In a 12 kV cabinet the switch and the earthing shaft must never both leave their open positions, and a limit switch must report when the switch is closed. Design the piece on the switch's 20 mm shaft that does both: it sits on the end of a 32 mm steel hub, with 5.5 mm to the plate behind, and turns 50° anticlockwise to close, 53° at most. Below the axis a 5 mm thick bar ends in a 100° nose with a 2 mm tip radius, 40.4 mm from the axis; it must be free to rise 6.3 mm only while the switch is open. Above the axis a plunger rests at 40 mm and must be pushed 4 mm when closed. Forcing the earthing shaft with 100 N·m presses the bar up with about 100 / 0.037 x 1.2 = 3.2 kN; 600 a year, damp.

A disc of 40 mm radius answers both tasks with its rim. Once the switch has turned, the rim stands 0.4 mm above the bar's nose and stops it from rising. In the open position a V-notch, 7 mm deep, faces straight down and lets the nose in. Its flanks have the nose's own slope, so a raised nose fills the notch and keeps the switch from closing.

A lobe of 44 mm radius pushes the plunger by 4 mm. It spans 22° and lies under the plunger from the latched position to the 53° limit. A ramp of about 20° leads up to it, so the plunger is lifted and not struck from the side. The lobe's other end is steep, as it never reaches the plunger.

The disc is laser cut from 5 mm S235, which matches the bar's thickness and leaves 0.5 mm to the plate behind. Its 20.2 mm bore clears the shaft, because the hub, to which it is welded, does the centring. Both are zinc plated together.

The model, in build123d:

```python
"""Main disc. Its notch faces the interlock bar only with the switch open; its lobe works the auxiliary switch"""

import math
from build123d import *

def polar(radius, angle):
    return Vector(radius * math.cos(math.radians(angle)), radius * math.sin(math.radians(angle)))


PLATE = 5
FRONT_JOURNAL = 20
MAIN_SWING = 50
DISC_R = 40
NOTCH = 6
NOSE_SLOPE = 1.2
LOBE = 4
PLANES = {"x": (Plane.YZ, 1), "y": (Plane.XZ, -1), "z": (Plane.XY, 1)}
ORIGIN = Vector(0, 0)


def circles(d, *centres):
    with BuildSketch() as sketch:
        with Locations(*centres or [ORIGIN]):
            Circle(d / 2)
    return sketch.sketch


def outline(*corners, r=0):
    corners = [Vector(corner) for corner in corners]
    if sum(a.cross(b).Z for a, b in zip(corners, corners[1:] + corners[:1])) < 0:
        corners.reverse()
    with BuildSketch() as sketch:
        Polygon(*corners, align=None)
        if r:
            fillet(sketch.vertices(), r)
    return sketch.sketch


def sector(radius, start, end, apex=ORIGIN):
    with BuildSketch() as sketch:
        with BuildLine():
            rim = CenterArc(ORIGIN, radius, start, end - start)
            Polyline(rim @ 1, apex, rim @ 0)
        make_face()
    return sketch.sketch


def pad(sketch, axis, start, end, mode=Mode.ADD):
    """Extrudes a sketch between two places on an axis."""
    plane, sign = PLANES[axis]
    extrude(plane.offset(sign * min(start, end)) * sketch, amount=abs(end - start), dir=plane.z_dir * sign, mode=mode)


def flat(sketch, t):
    with BuildPart() as piece:
        pad(sketch, "z", 0, t)
    return piece.part


def notched_disc(angle):
    root = DISC_R - NOTCH - 1
    return circles(2 * DISC_R) - Rot(Z=angle) * outline((root, 0), (root + 10, -10 * NOSE_SLOPE), (root + 10, 10 * NOSE_SLOPE))


crest = 96 - MAIN_SWING
lobe = sector(DISC_R + LOBE, crest - 22, crest) + outline(ORIGIN, polar(DISC_R + LOBE, crest), polar(DISC_R - 0.5, crest + 20))

result = flat(notched_disc(-90) + lobe - circles(FRONT_JOURNAL + 0.2), PLATE)
```
